Both legs of a walking toy robot rock on one lateral axle, and I need that axle. Measure from its middle. The gearbox holds it on each side between 5 and 11.45 mm; it must sit tight there and never turn. Each leg runs on it from 11.7 to 19.0 and again from 27.8 to 29.0, where the leg's outer face lies. All these holes will be bored to your diameter. Outside that face is a round pocket 8.6 across, open to a screwdriver. The legs go on last, from the sides, and must stay on without being clamped.

They rock ±8.6° about 71 times a minute, greased, indoors. The worst load is a child's 30 N sideways at the sole, 100 mm below the axle. We need 100,000 a year.

The side push sets the diameter. It bends the axle by 30 × 100 = 3,000 N mm. At 5 mm that is 3,000 / 12.3 = 244 MPa; at 4 mm it would be 477, more than drawn free-cutting steel stands. So I take 5 mm bright bar, whose drawn surface serves as the bearing without grinding.

The bar is sawn, then each end is faced, chamfered, drilled and tapped. The steel is a free-cutting grade because small tapped holes are most of the work.

Length is 58.5, so each end stands 0.25 beyond the leg's face. A washer-head screw then tightens on the steel and leaves the leg free. The thread is M2.5, 7 deep in a hole drilled 8.2. It ends about 9 mm outboard of the gearbox, where the bending is greatest and the bar is solid. Chamfers of 0.5 lead the axle into its press fits.

The model, in build123d:

```python
"""Hip axle. About its middle. The screws bear on its ends and leave the legs free."""

import math
from build123d import *

WALL = 1.5
PLAY = 0.25  # from the leg's outer face to the screw's washer
LEAD_IN = 0.5
SEAM_X = 27.5
HIP_D = 5
HIP_L = 2 * (SEAM_X + WALL + PLAY)
HIP_THREAD = 2.5
HIP_TAPPED = 7
HIP_DRILL = 2.05
HIP_DRILLED = 8.2


def spot(axis, u, v, h):
    return Vector({"x": (h, u, v), "y": (u, h, v), "z": (u, v, h)}[axis])


def grown(corners, by):
    """The outline, moved outward all round."""
    points = [Vector(c[0], c[1]) for c in corners]
    turn = math.copysign(1, sum(a.cross(b).Z for a, b in zip(points, points[1:] + points[:1])))
    out = []
    for k, corner in enumerate(corners):
        a, b = (points[k] - points[k - 1]).normalized(), (points[(k + 1) % len(points)] - points[k]).normalized()
        p = points[k] + Vector(a.Y + b.Y, -a.X - b.X) * (turn * by / (1 + a.dot(b)))
        radius = corner[2] if len(corner) > 2 else 0
        out.append((p.X, p.Y, radius and max(radius + by * turn * math.copysign(1, a.cross(b).Z), 0.1)))
    return out


def edges_round(points, radii):
    """Lines through the points and arcs at their corners, as a closed chain."""
    runs = []
    for k, (p, radius) in enumerate(zip(points, radii)):
        a, b = (points[k - 1] - p).normalized(), (points[(k + 1) % len(points)] - p).normalized()
        half = math.radians(a.get_angle(b)) / 2
        cut = radius / math.tan(half)
        runs.append((p + a * cut, p + (a + b).normalized() * (radius / math.sin(half) - radius), p + b * cut) if radius else (p,))
    edges = []
    for run, after in zip(runs, runs[1:] + runs[:1]):
        if len(run) > 1:
            edges.append(Edge.make_three_point_arc(*run))
        edges.append(Edge.make_line(run[-1], after[0]))
    return edges


def turned(axis, profile, at=(0, 0), grow=0):
    """A profile of corners (r, h) or (r, h, radius), revolved."""
    ring = [(r * bool(c[0]), h, radius) for c, (r, h, radius) in zip(profile, grown(profile, grow))]
    points = [spot(axis, at[0] + r * 0.6, at[1] - r * 0.8, h) for r, h, _ in ring]
    return Solid.revolve(Face(Wire(edges_round(points, [c[2] for c in ring]))), 360, Axis(spot(axis, *at, 0), spot(axis, 0, 0, 1)))


end, r, drill = HIP_L / 2, HIP_D / 2, HIP_DRILL / 2
hole = [(0, end - HIP_DRILLED - drill * math.tan(math.radians(31))), (drill, end - HIP_DRILLED), (drill, end - HIP_TAPPED), (HIP_THREAD / 2, end - HIP_TAPPED), (HIP_THREAD / 2, end)]
half = [*hole, (r - LEAD_IN, end), (r, end - LEAD_IN)]
with BuildPart() as axle:
    add(turned("z", [*half, *((u, -h) for u, h in half[::-1])]))

result = axle.part
```
